Design the adapter that holds a disposable filter unit on our manifold and takes its filtrate.

Below is a socket, 25 mm across. From its flat top, an M18 x 1.5 thread runs 9.5 mm down, then a relief, then a smooth 15 mm bore from 14 to 25.5 mm.

Above is the filter unit, measured from its lower edge. Its skirt is 53 mm outside and about 50.5 mm inside. A central outlet tube, about 7.5 mm in diameter, starts 5 mm up, and the floor round it begins 19 mm up. The unit grips a silicone ring, 44.6 mm in bore and 5 mm high, and its edge stands on a step 3 mm above the ring's underside.

The space under the unit's floor must stay dry at 85 kPa of vacuum. Pushing on takes up to 35 N, pulling off must not loosen the adapter. Removed by hand, autoclaved at 121 °C. 1,000 a year.

Two seals and one grip are needed, all on one axis, so this is a turned part in polished 316.

The silicone ring sits in a groove, 45 mm in diameter and 5 mm high, on a 53 mm disc. Above it a steel guide of 50.1 mm enters the skirt with 0.4 mm of play and keeps the unit straight while the ring holds it.

The outlet plugs into a central boss. A 9.9 mm groove there holds a 7 x 1.5 mm O-ring. Round the 7.5 mm tube it leaves a gap of 1.2 mm, so the ring is squeezed by about a fifth and filtrate cannot reach the space outside. The boss ends 11.5 mm above the unit's edge, well below its floor. An 8 mm passage leads down.

The lower end screws onto a shoulder, so the unit can be pulled off without it. Two O-rings of 2 mm cord below the thread sit in a 1.65 mm gap, squeezed 17.5%.

The model, in FreeCAD:

```python
"""Unit head. Heights run from the socket's flat top; the filter unit's lower edge stands at 12.5."""

import FreeCAD as App
import Part
from FreeCAD import Vector

SOCKET_D = 25
SOCKET_BORE = 15
SPIGOT_L = 24.5
WAY_D = 8
HEAD_THREAD, HEAD_THREAD_L, HEAD_RELIEF = 18, 9.5, 2.5  # M18 x 1.5, on the dry side of the O-rings
GROOVE_D = 11.7
GROOVE_W = 2.6
RINGS_Z = (-16, -20.5)
UNIT_D = 53
UNIT_WALL = 1.2
UNIT_DISC_Z = 9.5
UNIT_RING_D = 45
UNIT_RING_H = 5
BOSS_Z = 24
UNIT_BORE = UNIT_D - 2 * UNIT_WALL
OUTLET_GROOVE_D = 9.9
OUTLET_GROOVE = (BOSS_Z - 3.6, BOSS_Z - 1.5)


def profile(points):
    """The half section of a round piece, from (diameter, z) points."""
    corners = [Vector(d / 2, 0, z) for d, z in points]
    return Part.Face(Part.makePolygon(corners + corners[:1]))


def turned(points):
    """A round piece about the Z axis, from (diameter, z) points."""
    return profile(points).revolve(Vector(0, 0, 0), Vector(0, 0, 1), 360)


def band(inner, outer, z0, z1):
    """A ring, or the cutter for a groove."""
    return turned([(inner, z0), (outer, z0), (outer, z1), (inner, z1)])


def make_head(points):
    """The head with its spigot. The points run from the neck, out and over the top, to the passage."""
    d = SOCKET_BORE - 0.1
    head = turned([(WAY_D, -SPIGOT_L), (d - 1, -SPIGOT_L), (d, 1.2 - SPIGOT_L), (d, -HEAD_THREAD_L), (HEAD_THREAD - 2, -HEAD_THREAD_L),
                   (HEAD_THREAD, 1 - HEAD_THREAD_L), (HEAD_THREAD, 0), (SOCKET_D - 4, 0), (SOCKET_D, 3), *points])
    head = head.cut(band(HEAD_THREAD - 2.2, HEAD_THREAD, -HEAD_RELIEF, 0))
    for z in RINGS_Z:
        head = head.cut(band(GROOVE_D, d, z - GROOVE_W / 2, z + GROOVE_W / 2))
    return head.removeSplitter()


low, high, guide = UNIT_DISC_Z, UNIT_DISC_Z + UNIT_RING_H, UNIT_BORE - 0.5
head = make_head([(SOCKET_D, 3.5), (UNIT_D - 1.6, 3.5), (UNIT_D, 4.3), (UNIT_D, low - 0.4), (UNIT_D - 0.8, low), (guide, low),
                  (guide, high + 2), (guide - 1, high + 2.5), (14, high + 3), (13, BOSS_Z), (WAY_D + 1, BOSS_Z), (WAY_D, BOSS_Z - 0.5)])
head = head.cut(band(UNIT_RING_D, guide, low, high))
head = head.cut(band(WAY_D, OUTLET_GROOVE_D, *OUTLET_GROOVE))

result = head.removeSplitter()
Part.show(result)
```
